When a shuttle puts its shelf down, the shelf hangs by its corners in V-grooves on the racking. Design the piece on top of a right-hand corner post that drops into the groove. The post is a 40 mm square steel tube with 2 mm walls; the datum is the middle of its top. The groove runs along the shelf, its line 49.5 mm outward, and must be entered 23 mm below the post's top. A 2 mm side rail covers the post's outer face from 3 mm down, and its screws, on the post's centre line, must stay open to a driver. One corner may carry 0.9 kN. The number is 200 a year.

The piece is a bracket: a flat welded on the post's top, reaching over the side rail, and a lip folded down into the groove. It is 5 mm S355, laser-cut and folded.

The lip is 127 mm long so that it lines the shelf up with the groove. It starts 9 mm past the post's centre line, which leaves the rail's screws open. Its lower corners are rounded to 10 mm to help it enter.

Most of the lip lies beyond the post, so the flat bends where it leaves the tube. On the worst line, slanting past the tube's corner, it is 63 mm wide, and the lip's middle is 58 mm further on: 0.9 kN x 58 mm / (63 x 5²/6) = about 200 MPa, without counting the lip as a rib. S355 leaves a margin for a hard landing; S235 would leave little.

Where it ends on the post, the flat stops 1 mm inside the tube's faces, which gives the weld a step to lie on.

CAD program (build123d, mm):

```python
"""Right parking shoe. Welded on a post's top, whose middle is the origin. The parked shelf hangs by its four lips in the V-grooves of the racking's rests,
38 lower than the shuttle carries it. The grooves draw it in from 10 off; the rests belong to the warehouse."""

import math
from build123d import *

POST = 40
TUBE_T = 2
EDGE_T = 2
SHOE_L, SHOE_T, SHOE_BEND, SHOE_REACH, SHOE_H = 155, 5, 10, 30, 28  # the reach counts from the top rail's face
SHOE_START = 9  # from the post's middle: the lip leaves the top rail's screws free


def outline(points, r=0, plane=Plane.XY):
    with BuildSketch(plane) as sketch:
        with BuildLine():
            Polyline(*points, close=True)
        make_face()
        if r:
            fillet(sketch.vertices(), r)
    return sketch.sketch


def raise_(sketch, amount, plane=Plane.XY, mode=Mode.ADD):
    extrude(sketch, amount=abs(amount), dir=plane.z_dir * math.copysign(1, amount), mode=mode)


def flange(face, a, b, angle, t, shape, r=None):
    """Folds a flange from the edge a to b of a sheet that lies on face, to the left of that edge; the inside radius is r, or else t.
    A positive angle folds it up. shape: its length, or its outline along and away from the bend. Returns the flange's face."""
    start, along = face.from_local_coords(Vector(*a)), (face.from_local_coords(Vector(*b)) - face.from_local_coords(Vector(*a)))
    root = Plane(start, x_dir=along.normalized(), z_dir=face.z_dir)
    r = r or t
    axis = Axis(start + root.z_dir * (t + r if angle > 0 else -r), root.x_dir * math.copysign(1, angle))
    section = Face(Wire.make_polygon([start, start + along, start + along + root.z_dir * t, start + root.z_dir * t]))
    revolve(section, axis=axis, revolution_arc=abs(angle))
    swing = lambda v: v.rotate(Axis((0, 0, 0), axis.direction), abs(angle))
    new = Plane(axis.position + swing(start - axis.position), x_dir=root.x_dir, z_dir=swing(root.z_dir))
    points = shape if isinstance(shape, list) else [(along.length, shape), (0, shape)]
    raise_(outline([(0, 0), (along.length, 0), *points], plane=new), t, new)
    return new


t, edge = SHOE_T, (POST - TUBE_T) / 2
fold, lip = POST / 2 + EDGE_T + SHOE_REACH - t - SHOE_BEND, SHOE_H - t - SHOE_BEND
with BuildPart() as shoe:
    raise_(outline([(-edge, -edge), (edge, -edge), (fold - t, SHOE_START), (fold, SHOE_START), (fold, SHOE_L - edge), (edge - 10, SHOE_L - edge), (-edge, POST)]), t)
    flange(Plane.XY, (fold, SHOE_L - edge), (fold, SHOE_START), -90, t, lip, SHOE_BEND)
    fillet(shoe.edges().filter_by(Axis.X).group_by(Axis.Z)[0], 10)

result = shoe.part
```
